Please take on the gear that slowly turns a yarn winder's spool while the spool swings round a post. Its axis leans 30° and crosses the post's axis at P. Distances are below P, along the leaning axis.

It rolls round a fixed 10-tooth nylon pinion, module 0.8, 20° pressure angle, profile shift +0.3. The pinion's teeth reach from 69.3 up to 61.5 mm below P, measured along the post. The ratio must be between 7 and 10 and no whole number, or the yarn piles up in ridges.

The carrier offers an ABS bearing from 73.8 up to 52 mm, bored 9.7 mm at the bottom and 10.2 at the top, in a tube 15 mm across. Round it is a cup, 68 mm inside, with its floor at 63. End play: 0.3 mm at most.

Above, a plate seats at 41 mm. Its 10 mm socket reaches down to 49.5 and has two opposite keys, 2 mm wide and projecting 1.3 mm. It is held by a 3.9 mm screw.

Tooth load is 10 N; 10 N may push sideways 49.5 mm above P. Greased, 100,000 a year.

Seventy-seven teeth make 7.7, so the pattern repeats only after 77 swings. The gear is then 62.5 mm across and fits the cup.

Tilt is the danger, because shallow teeth climb out of mesh. The axle therefore uses the bearing's whole length: 22 mm, 9.5 mm across at its end, with 0.2 mm of play. To make room, the middle of the gear rises as a hollow drum, 26 mm across, over the bearing tube. The axle is 0.2 mm longer than the bearing, so a screw and washer at its end can be driven tight and still leave that much end play.

On top, a 10 mm stub with two grooves, 2 mm wide and 1.5 mm deep, takes the plate's keys. A 3 mm hole runs right through for the screws at both ends.

Acetal runs well on the ABS bearing and against a nylon pinion. Web and drum top are 2 mm thick, and the teeth draw along the axis.

The part in CadQuery (millimetres):

```python
"""Large gear."""

import cadquery as cq
from math import acos, atan, atan2, cos, pi, radians, sin, tan

WALL = 2
RIB_DRAFT = 0.6
LARGE_PILOT = 3
PRESSURE, SHIFT, BACKLASH = radians(20), 0.3, 0.25
HEAD_MODULE, LARGE_TEETH, FIXED_TEETH = 0.8, 77, 10
TILT = 30
AXLE_D, AXLE_END, AXLE_SHOULDER = 9.5, -74, -52
GEAR_FACES, GEAR_RIM, DRUM_D, KEY_D, KEY_W, KEY_H = (-61, -55.7), 25.5, 26, 10, 2, 1.5
SOCKET = -39  # top of the plate's floor, which is WALL thick and seats on the stub


def polar(radius, angle):
    return radius * cos(angle), radius * sin(angle)


def bevel(module, teeth, mate, shaft_angle):
    """Slope of the tip cone, and the tooth gaps, of a bevel gear that hangs below its apex. A gap lies on +x."""
    cone = atan2(sin(radians(shaft_angle)), mate / teeth + cos(radians(shaft_angle)))
    shift, backlash = (SHIFT, 0) if teeth < mate else (-SHIFT, BACKLASH * module)
    distance, pitch = module * teeth / 2 / sin(cone), module * teeth / 2 / cos(cone)
    base, root, tip = pitch * cos(PRESSURE), pitch - module * (1.25 - shift), pitch + module * (1.05 + shift)
    gap = module * (pi / 2 - 2 * shift * tan(PRESSURE)) + backlash

    def flank(radius, size, side):
        roll = acos(min(base / radius, 1))
        x, y = polar(radius, gap / 2 / pitch + tan(roll) - roll - tan(PRESSURE) + PRESSURE)
        return size * (x - pitch), size * y * side

    outward, start = cq.Vector(sin(cone), 0, -cos(cone)), max(base, root)
    middle = (2 * start + tip) / 3
    sections = []
    for size in (0.7, 1.1):
        plane = cq.Plane(outward * (distance * size), (cos(cone), 0, sin(cone)), -outward)
        section = cq.Workplane(plane).moveTo(*flank(root, size, 1))
        if root < base:
            section = section.lineTo(*flank(base, size, 1))
        section = (
            section.threePointArc(flank(middle, size, 1), flank(tip, size, 1))
            .lineTo(size * (tip - pitch + module / 2), 0)
            .lineTo(*flank(tip, size, -1))
            .threePointArc(flank(middle, size, -1), flank(start, size, -1))
        )
        if root < base:
            section = section.lineTo(*flank(root, size, -1))
        sections.append(section.close().val())
    cutter = cq.Solid.makeLoft(sections, True)
    gaps = cq.Workplane("XY").polarArray(0, 0, 360, teeth).eachpoint(lambda loc: cutter.moved(loc))
    return tan(cone + atan(module * (1 + shift) / distance)), gaps


slope, gaps = bevel(HEAD_MODULE, LARGE_TEETH, FIXED_TEETH, TILT)
(low, high), drum, top = GEAR_FACES, AXLE_SHOULDER + WALL, SOCKET - WALL
draft = tan(radians(RIB_DRAFT))

# the moulded pilot hole narrows to LARGE_PILOT halfway
mouth = LARGE_PILOT / 2 + (top - AXLE_END) / 2 * draft
gear = (
    cq.Workplane("XZ")
    .polyline([
        (mouth, top), (LARGE_PILOT / 2, (top + AXLE_END) / 2), (mouth, AXLE_END),
        (AXLE_D / 2, AXLE_END), (AXLE_D / 2 + (AXLE_SHOULDER - AXLE_END) * draft, AXLE_SHOULDER),
        (DRUM_D / 2 - WALL - 0.5, AXLE_SHOULDER), (DRUM_D / 2 - WALL, high - WALL),
        (GEAR_RIM - 1, high - WALL), (GEAR_RIM + 1, low),
        (-low * slope, low), (-high * slope, high), (DRUM_D / 2, high), (DRUM_D / 2 - 0.5, drum),
        (KEY_D / 2, drum), (KEY_D / 2 - 0.1, top),
    ])
    .close()
    .revolve(360, (0, 0, 0), (0, 1, 0))
    .cut(gaps)
)

# grooves for the plate's keys
widening = 2 * (top - drum) * draft
groove = (
    cq.Workplane("XY", origin=(KEY_D / 2, 0, drum))
    .rect(2 * KEY_H, KEY_W)
    .workplane(offset=top - drum)
    .rect(2 * KEY_H + widening, KEY_W + widening)
    .loft(ruled=True)
)

result = gear.cut(groove).cut(groove.mirror("YZ"))
```
